The front idler of a rubber track sits on a square shank, 31 mm with 2 mm corners, that slides fore and aft to tension the track. Design the guide it slides in.

Zero is the guide's rear end. A plate with the tensioning screw closes that end. Two stands carry the guide from below, at 55 and 165. On a new track the rear face of the shank's fork stands at 232, and it must be able to come back by 40 to slacken the track. An M8 flange bolt in the shank's top is at 120 on a new track. It has to travel from 80 to 175, mark both ends of the stroke, and clamp the shank when tightened.

Worst case, fully out: the idler pushes down with 4.0 kN, 183 beyond the mouth, while 96 of shank is still inside. It works in mud. Two per machine, 600 a year.

The shank is square so the idler can't twist, and stock box tube comes near the right bore. A 40 x 40 x 4 tube has 32 inside, which leaves half a millimetre a side. Its inner corners are about 4, as in all such welded stock, and the weld leaves a bead inside. With 2 mm corners the shank won't go in: it fouls each corner by 0.1, and the bead too. So I ask the shank's designer to bevel its edges 4 x 45° in place of their 2 mm corners, and I order the tube with its inside bead removed. The mill's tolerance can also use up the half millimetre, so each length is tried with a bevelled 31.2 gauge before it is sawn.

The length is 192. Fully out, 96 of shank remains in the guide, so the tail pushes up with 4.0 x 183 / 96 = 7.6 kN and the mouth bears 11.6 kN. A 3 mm wall would leave more play as well as less metal, so I stay with 4.

The bolt's slot is in the top wall: 9 wide, with its end centres at 80 and 175. It leaves 12.5 of solid wall before the mouth and a land of 11.5 on each side; the bevelled tail presses on 7 of it.

The tube is sawn from S235 stock. The slot is the only milled feature, and the drain hole is drilled.

The drain hole is there for work in mud. Once the track is worn, the slot lies open behind the shank's tail, and without a drain what falls in would stay in the closed rear end, where the shank has to come back. The hole is 16 mm, in the bottom wall, 20 from the rear end, and the mud is washed out through it before the track is slackened. The tail presses upward, so the hole takes nothing from its seat. The model below shows only the guide, not the bevelled shank.

CAD program (FreeCAD, mm):

```python
"""Guide tube. Along z from its rear end; the stop bolt runs in the slot in its +y wall, and mud leaves by the hole in its -y wall."""

import FreeCAD as App
import Part
from FreeCAD import Vector

CLEAR = {3: 3.4, 5: 5.5, 6: 6.6, 8: 9, 10: 11, 12: 12.5}  # clearance holes
THIN_NUT_H = 8  # ISO 4035 M16
GUIDE_TUBE = 40
GUIDE_WALL = 4
GUIDE_REAR = 1070
GUIDE_FRONT = 1262
SHANK_REAR = 1111
IDLER_SLACK = 40
STOP_Y, STOP_BOLT = 1190, 8
THRUST_T = 16
TENSION_L = 120
TENSION_IN = SHANK_REAR - GUIDE_REAR + THRUST_T  # how far the screw is run in on a new track
TAKE_UP = TENSION_L - TENSION_IN - THIN_NUT_H  # for a stretched and worn track
STOP_SLOT_MID, STOP_SLOT_L = STOP_Y - GUIDE_REAR + (TAKE_UP - IDLER_SLACK) / 2, IDLER_SLACK + TAKE_UP
GUIDE_DRAIN, GUIDE_DRAIN_Z = 16, 20  # diameter, place from the rear end


def rounded_bar(w, h, r, length):
    """Centred on the z axis, with its long edges rounded."""
    bar = Part.makeBox(w, h, length, Vector(-w / 2, -h / 2, 0))
    return bar.makeFillet(r, [e for e in bar.Edges if e.BoundBox.ZLength > length / 2])


def box_tube(w, h, wall, length):
    """With the corners of welded stock."""
    outside = rounded_bar(w, h, 2 * wall, length)
    return outside.cut(rounded_bar(w - 2 * wall, h - 2 * wall, wall, length))


def slot(y, z, length, width, depth):
    """Along z about (0, y, z), with length between its end centres; it runs from y toward -y."""
    r = width / 2
    low, high = z - length / 2, z + length / 2
    outline = Part.Wire([
        Part.LineSegment(Vector(r, y, low), Vector(r, y, high)).toShape(),
        Part.Arc(Vector(r, y, high), Vector(0, y, high + r), Vector(-r, y, high)).toShape(),
        Part.LineSegment(Vector(-r, y, high), Vector(-r, y, low)).toShape(),
        Part.Arc(Vector(-r, y, low), Vector(0, y, low - r), Vector(r, y, low)).toShape(),
    ])
    return Part.Face(outline).extrude(Vector(0, -depth, 0))


tube = box_tube(GUIDE_TUBE, GUIDE_TUBE, GUIDE_WALL, GUIDE_FRONT - GUIDE_REAR)  # ordered with its inside weld bead removed
tube = tube.cut(slot(GUIDE_TUBE / 2, STOP_SLOT_MID, STOP_SLOT_L, CLEAR[STOP_BOLT], GUIDE_WALL + 1))
# the drain, through the bottom wall only
tube = tube.cut(Part.makeCylinder(GUIDE_DRAIN / 2, GUIDE_TUBE / 2 + 1, Vector(0, 0, GUIDE_DRAIN_Z), Vector(0, -1, 0)))

result = tube
Part.show(result)
```
